Needed: the inner pivot bearing for one half of a rocking robot chassis, 80 a year. A 19 mm ground shaft passes through it and the half swings 18° each way, slowly.

The seat is a 25 mm H7 bore in a 6.35 mm aluminium plate, with a 0.5 mm chamfer at its front edge. Behind the plate is a 3 mm sheet wall with a 27 mm hole, and nothing may stick out beyond that wall. In front, 1.5 mm is free before a thrust washer of 33 mm outside, which must rub on this bearing and not on the plate. Radial load is up to 1.2 kN in a bump. The sheet wall flexes a little under that load, so the bore won't stay quite parallel to the shaft. Splash reaches it, and it is rarely greased.

The main difficulty is the flexing wall: a long bore would pinch the shaft at its edges as the seat tilts. So the bush is 9 mm long under the flange, but only the first 6 mm of bore touches the shaft. With about 0.07 mm of clearance after pressing, that allows 0.07/6, or some 0.7° of tilt. Beyond it the bore opens to 20 mm and holds grease.

The short land still carries the load: 1,200/(19 × 6) = 10.5 MPa, which phosphor bronze takes at slow rocking.

It is turned from bar. The body is 25.06 mm for a press fit in the plate and ends 0.4 mm short of the wall's far face. A 30 by 1.5 mm flange fills the gap to the thrust washer. Chamfers at the nose and at both ends of the bore help in pressing and in threading the shaft.

The part in OpenSCAD (millimetres):

```openscad
// Centre bush.

$fn = 96;

EDGE = 0.5;  // lead-in chamfer
ROOT = 0.5;  // radius at turned shoulders
BUSH_BORE = 19.1;
PRESS = 0.06;
BUSH_FLANGE_D = 30;
BUSH_FLANGE = 1.5;
BUSH_NOSE_D = 25;
BUSH_RELIEF_D = 20;
CENTRE_BUSH_L = 9;
CENTRE_LAND = 5;

NOSE_R = (BUSH_NOSE_D + PRESS) / 2;

// Concave quarter round between a turned diameter and the shoulder below it
function root_arc(r, z, radius, steps = 12) =
    [for (i = [0:steps])
        let (a = 180 + 90 * i / steps)
        [r + radius + radius * cos(a), z + radius + radius * sin(a)]];

BUSH_HEAD = [[BUSH_FLANGE_D / 2, 0], [BUSH_FLANGE_D / 2, -BUSH_FLANGE]];
CENTRE_BUSH_OUT = concat(
    [[NOSE_R - EDGE, CENTRE_BUSH_L], [NOSE_R, CENTRE_BUSH_L - 3 * EDGE]],
    root_arc(NOSE_R, 0, ROOT),
    BUSH_HEAD
);
BUSH_MOUTH = [[BUSH_BORE / 2 + EDGE, -BUSH_FLANGE], [BUSH_BORE / 2, EDGE - BUSH_FLANGE]];
CENTRE_BUSH_IN = [
    [BUSH_BORE / 2, CENTRE_LAND],
    [BUSH_RELIEF_D / 2, CENTRE_LAND + 1],
    [BUSH_RELIEF_D / 2, CENTRE_BUSH_L - EDGE],
    [BUSH_RELIEF_D / 2 + EDGE, CENTRE_BUSH_L]
];

module bush() {
    rotate_extrude()
        polygon(concat(CENTRE_BUSH_OUT, BUSH_MOUTH, CENTRE_BUSH_IN));
}

bush();
```
